Design the body of a 25 mm bore air cylinder, 20,000 a year. Measure from the rear face; the front is at 72.5 mm.
- Rear plate: 26.85 mm across, outer face at 1.4 mm, rim 1.4 mm thick and bevelled 30 degrees outside 25.4 mm. Its 23.7 mm spigot carries a 1 mm O-ring. It never comes out.
- Piston: its seal sweeps 8.8 to 51.7 mm. Air must enter at 4.1 to 6.8 mm and at 60.5 to 64.3 mm.
- Front collar: 26.9 mm flange, 4.7 mm thick, seated at 64.3 mm. Removable, behind a DIN 472 27 x 1.2 ring.
- Each end face: two M6 threads, 40 mm apart, 10 mm deep.
- One side: two M5 fittings with 4 mm studs.
- That side and its opposite: 4 mm round position switches.

Proof pressure is 1.5 MPa; stop blows reach an estimated 2.9 kN. Stay within 58 x 46 mm.

Two sides need switch grooves along their length, so the section is extruded in 6063-T6, then sawn, bored, drilled and tapped. It is a 40 mm square on its corner, with the M6 holes in the side corners. The other two corners are cut back, which gives 52.0 x 41.2 mm.

The wall from bore to the nearest groove is 3.5 mm, stressed to 5.4 MPa at proof pressure. The bore is honed and hard anodised for the sliding seal.

The rear plate stays for good, so the rim is swaged over its bevel. The lip has 115 mm² at its root, and the blow shears it at 25 MPa. Its fatigue life needs a test. The front has a 27 mm seat and a ring groove 2.1 mm from the face.

The ports open through 2 mm passages at 5.5 and 61.5 mm, clear of the piston seal. Under their drillings the wall falls to 0.6 mm at one point, the price of full M5 thread in this section.

The part in FreeCAD (millimetres):

```python
"""Body."""

import math
import FreeCAD as App
import Part
from FreeCAD import Vector

BORE = 25
STROKE = 40
TRAVEL = STROKE + 0.3  # between the stops; the stroke's tolerance is +1 / 0
EDGE = 0.3  # broken edges
LEAD_ANGLE = 30  # the ramps that seals pass
LEAD_SLOPE = math.tan(math.radians(LEAD_ANGLE))
TAP_LEAD = 1.5  # pitches that a tap runs on past the full thread
DRILL_POINT = 140
BODY_FLATS = 40
BODY_LENGTH = 32.5 + STROKE
CORNER_R = 5.5
PORT_FLAT = 20.2
BACK_FLAT = 14.6
RAIL_WIDTH = 14
RAIL_TOP = 21
FIN_R = 0.6
LIP_R = 0.3
GROOVE_D = 4.2  # takes the 4 mm round-groove position switches
GROOVE_MOUTH = 3.2
GROOVE_BLEND = 1  # from the round of a groove into its mouth
GROOVE_Y = 17.9
PORT_GROOVE_PITCH = 12
RAIL_GROOVE_PITCH = 5.5
MOUNT_SPACING = 40
MOUNT_THREAD = 6
MOUNT_PITCH = 1
MOUNT_SINK = 7.2
MOUNT_DEPTH = 10  # full thread
MOUNT_TAPPED = MOUNT_DEPTH + TAP_LEAD * MOUNT_PITCH
MOUNT_DRILLED = 14
PORT_THREAD = 5
PORT_PITCH = 0.8
PORT_SINK = 5.4
PORT_DEPTH = 4.5  # full thread
PORT_TAPPED = PORT_DEPTH + TAP_LEAD * PORT_PITCH
PORT_DRILLED = PORT_TAPPED + TAP_LEAD * PORT_PITCH
PORT_PASSAGE = 2
REAR_PORT_Z = 5.5
FRONT_PORT_Z = BODY_LENGTH - 11
SWAGE_D = 29.6
SWAGE_DEPTH = 0.5
SWAGE_LIP_D = 25.4
SWAGE_STOCK = 0.4  # the rim stands so high above the face before it is swaged
SWAGE_ROOT_R = 0.7
PLATE_Z = 1.4
SEAT_D = 27  # for the plate and for the collar
PLATE_RIM = 1.4
PLATE_BEVEL = 30  # degrees from the face, under the lip
PLATE_THICK = 4  # over the pad that takes the piston's knock
PLATE_SPIGOT_D = 23.7  # stretches the gasket by 3%, which keeps it on while the plate goes in
SMALL_CORD = 1  # O-rings of plate and piston
SQUEEZE = 0.2  # share of an O-ring's cord
GLAND_WIDTH = 1.3  # for the small cord
GLAND_LEAD = 0.5  # opens wider than the O-ring that enters
PLATE_GLAND_D = PLATE_SPIGOT_D + 2 * SMALL_CORD * (1 - SQUEEZE)
PLATE_SEAT_Z = PLATE_Z + PLATE_RIM
BEVEL_SLOPE = math.tan(math.radians(PLATE_BEVEL))
SWAGE_ROOT_Z = PLATE_Z + (SEAT_D - SWAGE_LIP_D) / 2 * BEVEL_SLOPE
PISTON_Z = PLATE_Z + PLATE_THICK
PISTON_LENGTH = 8.1
SPACER_Z = PISTON_Z + PISTON_LENGTH
SPACER_LENGTH = 7
ROD_Z = SPACER_Z + SPACER_LENGTH
COLLAR_Z = ROD_Z + TRAVEL
COLLAR_PLAY = 0.1  # in its seat and behind its ring, with room for both coats
COLLAR_NOSE = 3.5
COLLAR_FLANGE = 4.7
COLLAR_SEAT_Z = COLLAR_Z + COLLAR_NOSE
BORE_LEAD = 0.8  # at the mouths of the seat and of the bore
RING_Z = COLLAR_SEAT_Z + COLLAR_FLANGE + COLLAR_PLAY
RING_GROOVE_D = 28.4
RING_GROOVE_WIDTH = 1.3
MOUNT_HOLES = [(side * MOUNT_SPACING / 2, 0) for side in (-1, 1)]
ORIGIN = Vector(0, 0, 0)
X_AXIS = Vector(1, 0, 0)
Z_AXIS = Vector(0, 0, 1)


def half_section(*corners):
    """A face to revolve about Z, through corners given as (diameter, z)."""
    points = [Vector(d / 2, 0, z) for d, z in corners]
    return Part.Face(Part.makePolygon(points + points[:1]))


def turned(section):
    """The solid that a half section makes about Z."""
    return section.revolve(ORIGIN, Z_AXIS, 360)


def band(inner_d, outer_d, z, width):
    """The section of a plain ring or groove that starts at z."""
    return half_section((inner_d, z), (outer_d, z), (outer_d, z + width), (inner_d, z + width))


def lead_in(d, z, depth):
    """The section of the ramp at a bore's mouth; depth is negative where the bore runs toward -Z."""
    return half_section((0, z), (d + 2 * abs(depth) * LEAD_SLOPE, z), (d, z + depth), (0, z + depth))


def rims(shape, d, z):
    """The round edges about Z at the given diameter and z."""
    return [edge for edge in shape.Edges if isinstance(edge.Curve, Part.Circle)
            and abs(edge.Curve.Radius - d / 2) < 1e-4 and (edge.Curve.Center - Vector(0, 0, z)).Length < 1e-4]


def point_length(drill_d):
    return drill_d / 2 / math.tan(math.radians(DRILL_POINT / 2))


def tapped_hole(thread, pitch, sink, depth, drilled, pointed=True):
    """A countersunk blind thread with its tap drill, from the origin toward -Z."""
    core = thread - pitch
    return turned(half_section((0, 0), (sink, 0), (thread, (thread - sink) / 2), (thread, -depth), (core, -depth),
                               (core, -drilled), (0, -drilled - point_length(core) * pointed)))


def switch_groove():
    """The space of a switch groove about Z, with its mouth toward +Y."""
    r = GROOVE_D / 2
    half = GROOVE_MOUTH / 2
    across = half + GROOVE_BLEND
    rise = math.sqrt((r + GROOVE_BLEND) ** 2 - across ** 2)
    angle = math.atan2(rise, across)
    # Right side of the blend: at the mouth, midway and at the round
    x1, y1 = half, rise
    x2, y2 = across - GROOVE_BLEND * math.cos(angle / 2), rise - GROOVE_BLEND * math.sin(angle / 2)
    x3, y3 = r * math.cos(angle), r * math.sin(angle)
    outline = Part.Wire([
        Part.LineSegment(Vector(half, GROOVE_D, 0), Vector(x1, y1, 0)).toShape(),
        Part.Arc(Vector(x1, y1, 0), Vector(x2, y2, 0), Vector(x3, y3, 0)).toShape(),
        Part.Arc(Vector(x3, y3, 0), Vector(0, -r, 0), Vector(-x3, y3, 0)).toShape(),
        Part.Arc(Vector(-x3, y3, 0), Vector(-x2, y2, 0), Vector(-x1, y1, 0)).toShape(),
        Part.LineSegment(Vector(-x1, y1, 0), Vector(-half, GROOVE_D, 0)).toShape(),
        Part.LineSegment(Vector(-half, GROOVE_D, 0), Vector(half, GROOVE_D, 0)).toShape(),
    ])
    return Part.Face(outline).extrude(Vector(0, 0, BODY_LENGTH))


def long_edges(shape, y):
    """The edges along the whole extrusion at the given y."""
    return [edge for edge in shape.Edges
            if abs(edge.Length - BODY_LENGTH) < 1e-4 and abs(edge.CenterOfMass.y - y) < 1e-4]


def extrusion():
    """The extrusion, without its bore."""
    bar = Part.makeBox(BODY_FLATS, BODY_FLATS, BODY_LENGTH, Vector(-BODY_FLATS / 2, -BODY_FLATS / 2, 0))
    bar = bar.makeFillet(CORNER_R, [edge for edge in bar.Edges if abs(edge.Length - BODY_LENGTH) < 1e-4])
    bar = bar.rotated(ORIGIN, Z_AXIS, 45)
    bar = bar.common(Part.makeBox(2 * BODY_FLATS, BACK_FLAT + PORT_FLAT, BODY_LENGTH,
                                  Vector(-BODY_FLATS, -BACK_FLAT, 0)))
    bar = bar.fuse(Part.makeBox(RAIL_WIDTH, RAIL_TOP, BODY_LENGTH, Vector(-RAIL_WIDTH / 2, -RAIL_TOP, 0)))
    bar = bar.removeSplitter()
    groove = switch_groove()
    for pitch, turn in ((PORT_GROOVE_PITCH, 0), (RAIL_GROOVE_PITCH, 180)):
        for x in (-pitch / 2, pitch / 2):
            bar = bar.cut(groove.translated(Vector(x, GROOVE_Y, 0)).rotated(ORIGIN, Z_AXIS, turn))
    bar = bar.removeSplitter()
    bar = bar.makeFillet(FIN_R, long_edges(bar, -RAIL_TOP))
    bar = bar.makeFillet(LIP_R, long_edges(bar, PORT_FLAT))
    return bar.makeFillet(LIP_R, long_edges(bar, -BACK_FLAT))


swaged = True

mount = tapped_hole(MOUNT_THREAD, MOUNT_PITCH, MOUNT_SINK, MOUNT_TAPPED, MOUNT_DRILLED)
port = tapped_hole(PORT_THREAD, PORT_PITCH, PORT_SINK, PORT_TAPPED, PORT_DRILLED, pointed=False)

body = extrusion().cut(Part.makeCylinder(BORE / 2, BODY_LENGTH))
for section in (
    # Front: seat for the collar and groove for its retaining ring
    band(0, SEAT_D, COLLAR_SEAT_Z, BODY_LENGTH - COLLAR_SEAT_Z),
    band(0, RING_GROOVE_D, RING_Z, RING_GROOVE_WIDTH),
    lead_in(SEAT_D, BODY_LENGTH, -BORE_LEAD),
    lead_in(SEAT_D, RING_Z, -GLAND_LEAD),
    lead_in(BORE, COLLAR_SEAT_Z, -BORE_LEAD),
    # Rear: seat for the plate and gland for its gasket
    band(0, SEAT_D, 0, PLATE_SEAT_Z),
    band(0, PLATE_GLAND_D, PLATE_SEAT_Z, GLAND_WIDTH),
    lead_in(PLATE_GLAND_D, PLATE_SEAT_Z, GLAND_LEAD),
):
    body = body.cut(turned(section))

if swaged:
    # The ring punch sinks the rim and moves its metal inward, as a lip over the plate
    body = body.cut(turned(band(0, SWAGE_D, 0, SWAGE_DEPTH)))
    lip = turned(half_section((SWAGE_LIP_D, SWAGE_DEPTH), (SEAT_D, SWAGE_DEPTH),
                              (SEAT_D, SWAGE_ROOT_Z), (SWAGE_LIP_D, PLATE_Z)))
    body = body.fuse(lip).removeSplitter()
    body = body.makeFillet(SWAGE_ROOT_R, rims(body, SEAT_D, SWAGE_ROOT_Z))
else:
    body = body.fuse(turned(half_section((SEAT_D, 0), (SWAGE_D, 0), (SEAT_D, -SWAGE_STOCK)))).removeSplitter()
    body = body.cut(turned(lead_in(SEAT_D, -SWAGE_STOCK, EDGE)))

for x, y in MOUNT_HOLES:
    body = body.cut(mount.translated(Vector(x, y, BODY_LENGTH)))
    body = body.cut(mount.rotated(ORIGIN, X_AXIS, 180).translated(Vector(x, y, 0)))

for z in (REAR_PORT_Z, FRONT_PORT_Z):
    body = body.cut(port.rotated(ORIGIN, X_AXIS, -90).translated(Vector(0, PORT_FLAT, z)))
    body = body.cut(Part.makeCylinder(PORT_PASSAGE / 2, PORT_FLAT, Vector(0, 0, z), Vector(0, 1, 0)))

result = body.removeSplitter()
Part.show(result)
```
